This piece ties the upright of a phone holder to the deck of a small robot car. Pupils will lift the car by that upright, so it matters more than it looks.

The datum is the point on the deck directly below the upright's rear face. The upright is a strip 12.7 mm wide, with a 4.4 mm hole 9 mm above the deck. The deck is 1 mm steel, with a 4.4 mm hole 7 mm behind the datum. Both take M4 screws with nuts 7 mm across flats. On the same rear face, another bracket begins 16.2 mm above the deck.

When the car hangs from the upright, the hole in the upright sees 12 N on a lever of about 60 mm, bending it forward or back. It must not stay bent. Indoors, 20 a year.

The moment is 12 x 60 = 720 N mm. In 1 mm sheet 12.7 mm wide, the section beside a 4.4 mm hole has 8.3 / 6 = 1.38 mm³, so the stress is 520 MPa. Soft sheet would stay bent, and so might C45 in its usual hardened and tempered state, which is only sure of 490 MPa. I use C45, laser cut and folded while soft, then hardened, tempered to 280 to 310 HV and zinc plated. At that hardness it yields at about 700 MPa, 1.3 times the stress, and is still soft enough that hydrogen from the plating bath won't make it brittle.

It is a plain angle with one bend. The leg lies against the upright's rear face and is rounded off 15.35 mm above the deck, 0.85 mm short of the bracket above. The foot runs 13.5 mm back and also ends round.

The foot's hole is a slot, 2 mm longer than it is wide, so the upright can be set up to 2 mm further forward. The inside bend radius is 1.5 mm. It ends 2.5 mm behind the datum, and the nut's nearest corner comes to about 3 mm, so the nut sits flat.

CAD program (build123d, mm):

```python
"""Foot angle."""

from build123d import *

SHEET = 1
BEND_R = 1.5
STRIP_W, STRIP_HOLE = 12.7, 4.4
FOOT_L, FOOT_SCREW_AT, FOOT_SLOT, LEG_HOLE_Z = 13.5, 7, 2, 9


def bent(*points, radius=BEND_R, thickness=SHEET):
    """The section of a bent sheet along its middle line."""
    with BuildSketch() as s:
        with BuildLine():
            FilletPolyline(*points, radius=radius + thickness / 2)
        trace(line_width=thickness)
    return s.sketch


def round_end(part, face, tip=STRIP_W / 2):
    """Drills a leg at the origin of a plane on its face, and rounds it off along that plane's y."""
    with BuildPart() as p:
        add(part)
        with BuildSketch(face):
            with Locations((0, tip - STRIP_W / 2)):
                Rectangle(2 * STRIP_W, 2 * STRIP_W, align=(Align.CENTER, Align.MIN))
                Circle(STRIP_W / 2, mode=Mode.SUBTRACT)
            Circle(STRIP_HOLE / 2)
        extrude(amount=2 * SHEET, both=True, mode=Mode.SUBTRACT)
    return p.part


section = Plane.YZ * bent((-2 * FOOT_L, SHEET / 2), (-SHEET / 2, SHEET / 2), (-SHEET / 2, 2 * STRIP_W))
with BuildPart() as p:
    extrude(section, STRIP_W / 2, both=True)
    with BuildSketch():
        SlotOverall(2 * FOOT_L, STRIP_W, rotation=90)
        with Locations((0, -FOOT_SCREW_AT - FOOT_SLOT / 2)):
            SlotCenterToCenter(FOOT_SLOT, STRIP_HOLE, rotation=90, mode=Mode.SUBTRACT)
    extrude(amount=2 * STRIP_W, mode=Mode.INTERSECT)

result = round_end(p.part, Plane((0, 0, LEG_HOLE_Z), x_dir=(-1, 0, 0), z_dir=(0, 1, 0)))
```
